The rear corners of a robot's equipment cage each stand on an upright post. Datum: the floor of the cup that the post stands in, on the post's axis.

The cup is aluminium, 30.2 mm in bore and 38 mm deep, with a 4 mm drain hole through the middle of its floor. Two aluminium tubes of 30 mm outside diameter meet above: a cross tube running left and right, its axis 275 mm up and straight over the post, and a side rail at the same height that comes from one side of it and ends against the cross tube. The post must join both, and the cup, stiffly and for good.

If the robot drives into a branch, each post takes about 47 N sideways at the top. When the robot is lifted by its cage, it pulls with 125 N. Outdoors, coated with the cage. Two per robot, 40 a year.

47 N at the top, 237 mm above the cup's mouth, is 11 N m. In a 30 x 1.5 mm tube that gives 12 MPa, so strength doesn't choose the size. The cup's 30.2 mm bore does, and the tubes above, which weld best to one of their own diameter and alloy. So it is 6063-T6 tube.

It is sawn 270 mm long. Its top has two notches, because two tubes lie on it. The first, right through, is a 30 mm circle about the cross tube's axis. The second is cut from one side only, a quarter turn round, for the side rail. With only the first, the rail would run into the post's upper edge.

The lower end is square and stands on the cup's floor, which sets the height without a jig. The end also stays open, so water can run out below.

CAD program (CadQuery, mm):

```python
"""Rear post. It is drawn lying along x: x = 0 is the cup's floor, and +x is up. The cross tube runs along z, and the side rail comes from +y."""

import cadquery as cq

SHEET = 3
TUB_TOP = 283
DECK = TUB_TOP + SHEET
TUBE, TUBE_WALL, COPE_TIP = 30, 1.5, 5
CAGE_Z = 573
CUP_FLOOR = 12
POST_LENGTH = CAGE_Z - DECK - CUP_FLOOR


def tube(start, end, copes=()):
    """A length of tube, notched to sit on tubes that cross it along z."""
    body = (
        cq.Workplane("YZ", origin=(start, 0, 0))
        .circle(TUBE / 2)
        .circle(TUBE / 2 - TUBE_WALL)
        .extrude(end - start)
    )
    for x in copes:
        body = body.cut(cq.Workplane("XY", origin=(x, 0, 0)).circle(TUBE / 2).extrude(TUBE, both=True))
    return body


def make_rear_post():
    post = tube(0, POST_LENGTH - COPE_TIP, (POST_LENGTH,))
    side_notch = cq.Workplane("XZ", origin=(POST_LENGTH, 0, 0)).circle(TUBE / 2).extrude(-TUBE)
    return post.cut(side_notch)  # second notch, for the side rail


result = make_rear_post()
```
